- Rear cover of a benchtop chiller's machine room. Warm air, some 12 K above the room, blows out through it, while drain and overflow stay within reach.
- Datum: bench level under the middle of the grille's outer face, seen from behind; x right, y into the machine, z up, in mm. It fills z 25 to 354, 310 wide.
- Seats for it: the base's flange, M4 at x ±120, z 44, and the waist, M4 at x ±120, z 334, both at y 25.
- Side panels: rear edges at y 20.
- Drain screw: hexagon 18 across flats at x -60, z 190, standing 10 proud of the face. Drain barb for 8 bore hose: x -60, z 151.5. Overflow barb for 12 bore hose: x -92, z 183.
- Fingers and falling drops must stay out of the louvres.
- It bears its own weight and pushes by hand. Wiped with 70% ethanol.
- 2,000 a year.

Two things pass this cover: air, and the user's hand on its way to the drain. It is injection moulded in PC-ABS V0, with 3 mm walls and 1° of draft outside.

For the air there are fifteen louvres. The slats rise inward at 33°, so drops on the outside run out again, and gaps of 5 mm keep fingers away. The grooves taper inward, so the mould needs no slides.

For the drain there is a hatch of 88 x 82 mm with a rim round it. It leaves about 17 mm beside the drain screw and 21 mm beside the overflow barb, for a spanner and hoses. Its height is six louvre pitches, and its upper and lower edges fall midway between louvres, so no thin slivers of slat remain.

Four posts of 13.5 mm stand on the base and the waist, and take the screws' clamping force. The heads sink into 9 mm wells, onto floors 3 mm thick. The shell is 19.5 mm deep and leaves 0.5 mm to the side panels.

The model, in CadQuery:

```python
"""Rear grille."""

from math import radians, tan
import cadquery as cq

WIDTH = 310
DEPTH = 490
BOTTOM = 25
SHOULDER = 354
CORNER_R = 6
WAIST_X = 141
WAIST_REAR = 465
SKIN_REAR = 470
SEAM = 0.5
WALL, DRAFT = 3, 1  # of the housing mouldings
CLEAR_4 = 4.5
LOUVRE_TOP, LOUVRE_PITCH, LOUVRE_GAP, LOUVRES = 259.5, 13.7, 8.5, 15
GRILLE_D, GRILLE_GROOVE = DEPTH - SKIN_REAR - SEAM, 10
DRAIN_X = 60
OVERFLOW_AT = (92, 366)
CONDENSER_Z = 162


def front(y):
    """Sketches in x and z; faces out of the machine, along -y."""
    return cq.Workplane("XZ", origin=(0, y, 0))


def inward(x, y, z):
    """Sketches in z and x; extrudes along +y."""
    return cq.Workplane("ZX", origin=(x, y, z))


def cones(places, d, height, draft=DRAFT):
    """Round bosses or cores of diameter d at their places, growing with the draft along -y."""
    r = d / 2
    return cq.Workplane(
        obj=cq.Compound.makeCompound(
            [
                cq.Solid.makeCone(r, r + height * tan(radians(draft)), height, cq.Vector(*p), cq.Vector(0, -1, 0))
                for p in places
            ]
        )
    )


def trim_outline(low, high, low_r, inset=0):
    return (
        cq.Sketch()
        .push([(0, (low + high) / 2)])
        .rect(WIDTH + 0.4 - 2 * inset, high - low - 2 * inset)
        .reset()
        .vertices(">Y")
        .fillet(max(CORNER_R - inset, 1))
        .reset()
        .vertices("<Y")
        .fillet(max(low_r - inset, 1))
        .reset()
    )


def louvres(points, reach):
    """The same section at every louvre, reaching out to both sides."""
    sections = (
        cq.Sketch()
        .push([(0, LOUVRE_TOP - k * LOUVRE_PITCH) for k in range(LOUVRES)])
        .polygon(points + points[:1])
        .reset()
    )
    return cq.Workplane("YZ").placeSketch(sections).extrude(reach, both=True)


def louvre_grooves(depth):
    return louvres([(-1, 0), (-1, -LOUVRE_GAP - 0.5), (depth, -1.8), (depth, -0.8)], WIDTH)


def cover_blank(depth):
    return (
        front(depth)
        .placeSketch(trim_outline(BOTTOM, SHOULDER, 2.5))
        .extrude(depth, taper=DRAFT)
        .faces("<Y")
        .edges()
        .fillet(1.5)
    )


def louvred_cover(depth, groove, shelf, rib_depth):
    """A shell with its face on y = 0; air passes down and out between the slats."""
    hollow = (
        front(depth)
        .placeSketch(trim_outline(BOTTOM, SHOULDER, 2.5, WALL))
        .extrude(depth - WALL, taper=DRAFT)
    )
    slats = louvres(
        [(2, -LOUVRE_GAP - 1.8), (groove, -4.6), (groove, -1.8), (2, -5)], WIDTH / 2 - 1.5
    )
    ribs = (
        inward(0, WALL, CONDENSER_Z)
        .rarray(1, 100, 1, 3)
        .rect(218, 2)
        .extrude(rib_depth - WALL, taper=0.6)
    )
    # the shelf reaches the waist
    ledge = (
        inward(0, depth, SHOULDER - WALL / 2)
        .rect(WALL, 2 * WAIST_X)
        .extrude(shelf - depth, taper=DRAFT)
    )
    return cover_blank(depth).cut(hollow).union(slats).union(ribs).union(ledge)


GRILLE_WELLS = [(x, DEPTH - WAIST_REAR - WALL, z) for z in (44, 334) for x in (-120, 120)]
DRAIN_HATCH = (-(DRAIN_X + OVERFLOW_AT[0]) / 2, LOUVRE_TOP - 6.5 * LOUVRE_PITCH - 4.2), 88, 6 * LOUVRE_PITCH


def hatch_block(y, margin, r):
    """The drain hatch, larger by the margin, from y to the grille's inner edge."""
    (x, z), width, height = DRAIN_HATCH
    outline = cq.Sketch().rect(height + margin, width + margin).vertices().fillet(r).reset()
    return inward(x, y, z).placeSketch(outline).extrude(GRILLE_D - y, taper=DRAFT)


bosses = cones([(x, y + WALL, z) for x, y, z in GRILLE_WELLS], 13.5, DEPTH - WAIST_REAR - 1)
screw_holes = (
    front(DEPTH - WAIST_REAR - WALL)
    .pushPoints([(x, z) for x, y, z in GRILLE_WELLS])
    .circle((CLEAR_4 + 0.5) / 2)
    .extrude(WALL + 1, both=True)
)

# Louvres, screw wells and the hatch to drain and overflow.
grille = (
    louvred_cover(GRILLE_D, GRILLE_GROOVE, DEPTH - WAIST_REAR - SEAM, GRILLE_D - 2)
    .union(bosses)
    .union(hatch_block(2, 5, 6.5))
    .cut(louvre_grooves(GRILLE_GROOVE))
    .cut(cones(GRILLE_WELLS, 9, 25))
    .cut(hatch_block(-1, 0, 4))
    .cut(screw_holes)
)

result = grille
```
